Each drive motor of a small tabletop robot hangs on a plate between two cross-ribs. The datum is the shaft axis at the motor's mounting face; y runs along the plate, and outboard is toward the wheel.

- Ribs, 3 mm thick and 16 mm high, stand at y = ±44.5, centred on the shaft's height. Each has a slot 6 mm deep from its bottom edge, and the plate enters from below.
- The plate finishes level with the ribs, top and bottom.
- The gearhead is 27 mm across. It has a 7 mm boss, 2.5 mm long, and two M3 threads, 3.5 mm deep, at y = ±8.5.
- A 12 mm wheel hub turns 4 mm outboard of the mounting face.
- The wheel pushes up with 39 N, 27.5 mm outboard. Stall torque is 0.27 N m.
- 20 a year, identical left and right.

Space outboard is the tight limit. A 3 mm plate leaves 1 mm to the turning hub, whose 6 mm radius reaches over the screw heads. The heads therefore have to be sunk: two 3.4 mm holes are countersunk to 6.8 mm on the wheel side. A 7.2 mm pilot hole takes the gearhead's boss, which stays below the surface.

The plate is routed from phenolic laminate, 92 mm long and 16 mm high. The gearhead is taller than that, but its two screws lie along the strip, so a narrow plate is enough. Notches 10 mm deep in the top of both ends leave 6 mm tongues that pass under the ribs.

The 39 N bends the middle to only 7.5 MPa. Its overhang also twists the plate with 1.07 N m, which the tongues and their bond pass to the ribs. That joint needs a proof load.

CAD program (build123d, mm):

```python
"""Motor plate, drawn flat: x runs along it (y in the brief), y is up, and z runs outboard from the mounting face at z = 0."""

from build123d import *

INSIDE = 254
STRIP_T = 3
STRIP_H = 16
HORN = 4  # the end rails stand this far past the side rails
LAP_PLAY = 0.3  # bond line in the laps
RUN_LAP = 6  # deep, in a strip that runs on and is bent there; the strip that ends in it gives up the rest
LAP_LEAD = 0.5  # lead-in on laps and tabs
TAB_W = 12
RELIEF_D = 2  # the router's relief in the corners of laps, tabs and slots
RELIEF_IN = 0.65
SENSOR_RIB_Y = 96.5
MIDDLE_RIB_Y = 7.5
BATTERY_RIB_Y = -71
MOTOR_PLATE_X = 66.5
FLOOR_T = 1.5
SHELF_X = 96  # the tabs lie here too
M3_CLEAR = 3.4
DRIVER_HOLE = 5  # in the side rails, in line with the motor screws
SENSOR_WAY_X = 54
SENSOR_WAY = (11, 5.5)  # passes a JST PH plug of 4 ways, 9.9 x 4.5
BATTERY_WAY_X = 96
MOTOR_WAY_X = 24
MOTOR_WAY = (6.5, 8.5)  # passes a JST XH plug of 2 ways, 5.75 x 7.4
WAY_RISE = 1.5  # the sensor wires pass this far above the middle of a rib
LAP = STRIP_T + LAP_PLAY
RAIL_AT = (INSIDE + STRIP_T) / 2
OUTSIDE = INSIDE + 2 * STRIP_T
TYRE_D = 64
AXLE_Y = (SENSOR_RIB_Y + MIDDLE_RIB_Y) / 2
AXLE_Z = TYRE_D / 2
MOTOR_PILOT_D = 7.2
MOTOR_HOLES = 17
MOTOR_SINK_D = 6.8  # ISO 10642 M3
SOCKET_W = 10
SOCKET_H = 9
SOCKET_SCREW_X = 6  # from the rod's axis
SOCKET_Z = 30.5
ROD_AT = (INSIDE - SOCKET_W) / 2
PANEL_PITCH = 16.5
LAMP_X = [(k - 2) * PANEL_PITCH for k in range(4)]
SWITCH_X = 2 * PANEL_PITCH
LAMP_HOLE = 5.2  # 5 mm LED
SWITCH_HOLE = 6.2  # M6 x 0.75 bush
ENDS, TABS, PLATES = (-RAIL_AT, RAIL_AT), (-SHELF_X, SHELF_X), (-MOTOR_PLATE_X, MOTOR_PLATE_X)
END_LAP = STRIP_H - RUN_LAP
CORNER_LAPS, RIB_LAPS, PLATE_LAPS = dict.fromkeys(ENDS, STRIP_H / 2), dict.fromkeys(ENDS, END_LAP), dict.fromkeys(PLATES, RUN_LAP)
SENSOR_WAYS = [(s * SENSOR_WAY_X, WAY_RISE, *SENSOR_WAY) for s in (-1, 1)]


def outline(length, top=(), bottom=(), tabs=(), holes=(), ways=()):
    return length, dict(top), dict(bottom), tabs, holes, ways


STRIPS = {
    "side rail": outline(OUTSIDE, top={**CORNER_LAPS, SENSOR_RIB_Y: RUN_LAP}, bottom={BATTERY_RIB_Y: RUN_LAP, MIDDLE_RIB_Y: RUN_LAP},
                         holes=[(AXLE_Y + s * MOTOR_HOLES / 2, 0, DRIVER_HOLE) for s in (-1, 1)]),
    "end rail": outline(OUTSIDE + 2 * HORN, bottom=CORNER_LAPS, tabs=TABS, holes=[(s * (ROD_AT - SOCKET_SCREW_X), SOCKET_Z + SOCKET_H / 2 - AXLE_Z, M3_CLEAR) for s in (-1, 1)]),
    "sensor rib": outline(OUTSIDE, bottom={**RIB_LAPS, **PLATE_LAPS}, tabs=TABS, ways=SENSOR_WAYS),
    "middle rib": outline(OUTSIDE, top=RIB_LAPS, bottom=PLATE_LAPS, tabs=TABS, holes=[(x, 0, LAMP_HOLE) for x in LAMP_X] + [(SWITCH_X, 0, SWITCH_HOLE)],
                          ways=SENSOR_WAYS + [(s * MOTOR_WAY_X, 0, *MOTOR_WAY) for s in (-1, 1)]),
    "battery rib": outline(OUTSIDE, top=RIB_LAPS, tabs=TABS, ways=[(s * BATTERY_WAY_X, WAY_RISE, *SENSOR_WAY) for s in (-1, 1)]),
    "motor plate": outline(SENSOR_RIB_Y - MIDDLE_RIB_Y + STRIP_T, top={MIDDLE_RIB_Y - AXLE_Y: END_LAP, SENSOR_RIB_Y - AXLE_Y: END_LAP},
                           holes=[(0, 0, MOTOR_PILOT_D)] + [(s * MOTOR_HOLES / 2, 0, M3_CLEAR) for s in (-1, 1)]),
}
name = "motor plate"
countersunk = (M3_CLEAR,)

length, top_laps, bottom_laps, tabs, holes, ways = STRIPS[name]
with BuildPart() as part:
    with BuildSketch() as sketch:
        Rectangle(length, STRIP_H)
        for side, laps in ((1, top_laps), (-1, bottom_laps)):
            for x, depth in laps.items():
                with Locations((x, side * STRIP_H / 2)):
                    Rectangle(LAP, 2 * depth, mode=Mode.SUBTRACT)
                chamfer([v for v in sketch.vertices() if abs(v.X - x) < LAP and abs(v.Y - side * STRIP_H / 2) < 1e-6], LAP_LEAD)
                with Locations([(x + s * (LAP / 2 - RELIEF_IN), side * (STRIP_H / 2 - depth + RELIEF_IN)) for s in (-1, 1) if abs(x + s * LAP / 2) < length / 2]):
                    Circle(RELIEF_D / 2, mode=Mode.SUBTRACT)
        for x in tabs:
            with Locations((x, -STRIP_H / 2)):
                Rectangle(TAB_W, 2 * FLOOR_T)
                with GridLocations(TAB_W + RELIEF_D, 0, 2, 1):
                    Circle(RELIEF_D / 2, mode=Mode.SUBTRACT)
        if tabs:
            chamfer(sketch.vertices().group_by(Axis.Y)[0], LAP_LEAD)
        for x, y, w, h in ways:
            with Locations((x, y)):
                RectangleRounded(w, h, RELIEF_D / 2, mode=Mode.SUBTRACT)
    extrude(amount=STRIP_T)
    for x, y, d in holes:
        with Locations((x, y, STRIP_T)):
            if d in countersunk:
                CounterSinkHole(d / 2, MOTOR_SINK_D / 2, counter_sink_angle=90)
            else:
                Hole(d / 2)

result = part.part
```
